This part carries the camera head of a ward cart and slides up and down in its column, 250 mm by hand.

Datum: the lift axis and the floor, with the lift 20 mm below its top. Two rail carriages offer flat faces 25 mm in front of the axis, with M4 threads on 26 mm squares centred at 612 and 742 mm. From these faces to 50 mm behind the axis the column is at least 84 mm wide inside; at height 825 a sprung pad rubs on the part from behind. At the column's top, from 1,064 to 1,091 mm, the part passes a collar with an opening of 77.6 × 51.6 mm round the lift axis.

The head turns about a vertical axis 278 mm forward. Its pan unit starts 45 mm behind that axis, its underside at 1,898 mm, and brings 84 N. From there its plug, 68.4 × 42.4 mm, reaches 58 mm further back, with its underside at 1,908 mm and four M4 threads that open downward at x = ±27, 54 and 96 mm behind the pan axis. A gas spring, 22 mm thick, comes up the lift axis and pushes with 115 N on a block 40 × 38 mm, held by two M6 screws at x = ±14, height 1,008. Two 5 mm leads must run hidden to the head, with a spare coil 35 mm across. A clip inside the part's foot holds them, with an M3 screw from the front at x = 15, height 580. We build 250 carts a year.

A closed tube hides leads and gas spring and has no joint to work loose. I use 76 × 50 × 3 mm in 6063, bent soft over a mandrel and then aged. Its inside, 70 × 44 mm, takes the spring's block and the coil.

The load makes 84 × 0.278 = 23 N m in the upright, only about 2 MPa in the plain section. Stiffness matters more, because the picture is zoomed: the top leans forward by about 0.8 mm.

One bend of 160 mm mean radius, over three times the tube's depth, leads to the front. The tube ends 45 mm from the pan axis, where the pan unit plugs in and four screws hold it from below.

The front wall has clearance holes for the carriages' screws. Opposite each, a 9 mm hole in the rear wall lets screw and key through. Two more holes hold the gas spring's block. At the foot an M3 thread in the rear wall takes the screw of the leads' clip, which goes in through a 7 mm hole in the front wall.

The part in CadQuery (millimetres):

```python
"""Boom. The origin lies on the lift axis at the tube's foot, 570 above the floor; x points right as seen from the front, y back, z up.
SEAM_Z, CARRIAGE_Z and STRUT_TOP count from the floor."""

import cadquery as cq

CLEAR = {3: 3.4, 4: 4.5, 5: 5.5, 6: 6.6, 8: 9, 12: 13}
SIDES = (1, -1)


def corners(x, y, centre=(0, 0)):
    return [(centre[0] + i * x, centre[1] + j * y) for i in SIDES for j in SIDES]


REACH = 278  # lift axis to pan axis
SEAM_Z = 1898  # underside of the pan unit
CARRIAGE_HOLES = 26
CARRIAGE_Z = (612, 742)
BALL_SOCKET = (20, 11, 35)
STRUT_TOP = 967
STRUT_SCREWS = (14, 28)
STRUT_POCKET = (22.5, 22)
COIL_R = 25
CLIP_REACH = 10
BOOM_CLIP_Z = 10
BOOM_W, BOOM_D, BOOM_WALL, BOOM_R, BOOM_BEND, BOOM_FOOT = 76, 50, 3, 6, 160, 570
NOSE_L, TIP_Z = 45, 32  # from the pan axis to the tube's end; the tube's middle above the seam
BOOM_RISE = SEAM_Z + TIP_Z - BOOM_BEND - BOOM_FOOT
BOOM_RUN = REACH - NOSE_L - BOOM_BEND

CARRIAGE_SCREWS = [p for z in CARRIAGE_Z for p in corners(CARRIAGE_HOLES / 2, CARRIAGE_HOLES / 2, (0, z - BOOM_FOOT))]
SPIGOT_SCREWS = [(s * 27, y) for s in SIDES for y in (54, 96)]
STRUT_BLOCK_Z = STRUT_TOP + BALL_SOCKET[2] - STRUT_POCKET[1] - BOOM_FOOT

path = (
    cq.Workplane("YZ")
    .moveTo(0, 0)
    .lineTo(0, BOOM_RISE)
    .tangentArcPoint((-BOOM_BEND, BOOM_BEND))
    .lineTo(-BOOM_BEND - BOOM_RUN, BOOM_RISE + BOOM_BEND)
    .wire()
    .val()
)


def bar(width, depth, radius):
    """A solid bar with rounded corners along the boom's path."""
    profile = cq.Sketch().rect(width, depth).vertices().fillet(radius).reset()
    return cq.Workplane("XY").placeSketch(profile).sweep(path)


boom = bar(BOOM_W, BOOM_D, BOOM_R).cut(
    bar(BOOM_W - 2 * BOOM_WALL, BOOM_D - 2 * BOOM_WALL, BOOM_R - BOOM_WALL)
)

# Each plane lies where its holes enter the wall
back = cq.Workplane("XZ", origin=(0, BOOM_D / 2, 0))
front = cq.Workplane("XZ", origin=(0, BOOM_WALL - BOOM_D / 2, 0))
under = cq.Workplane("XY", origin=(0, -REACH, BOOM_RISE + BOOM_BEND - BOOM_D / 2))

access = back.pushPoints(CARRIAGE_SCREWS).circle(9 / 2).extrude(BOOM_WALL)
carriage = front.pushPoints(CARRIAGE_SCREWS).circle(CLEAR[4] / 2).extrude(BOOM_WALL)
strut = (
    back.pushPoints([(s * STRUT_SCREWS[0], STRUT_BLOCK_Z + STRUT_SCREWS[1]) for s in SIDES])
    .circle(CLEAR[6] / 2)
    .extrude(BOOM_WALL)
)
clip_access = front.center(COIL_R - CLIP_REACH, BOOM_CLIP_Z).circle(7 / 2).extrude(BOOM_WALL)
clip = back.center(COIL_R - CLIP_REACH, BOOM_CLIP_Z).circle(3 / 2).extrude(BOOM_WALL)
tip = under.pushPoints(SPIGOT_SCREWS).circle(CLEAR[4] / 2).extrude(BOOM_WALL)

for holes in (access, carriage, strut, clip_access, clip, tip):
    boom = boom.cut(holes)

result = boom
```
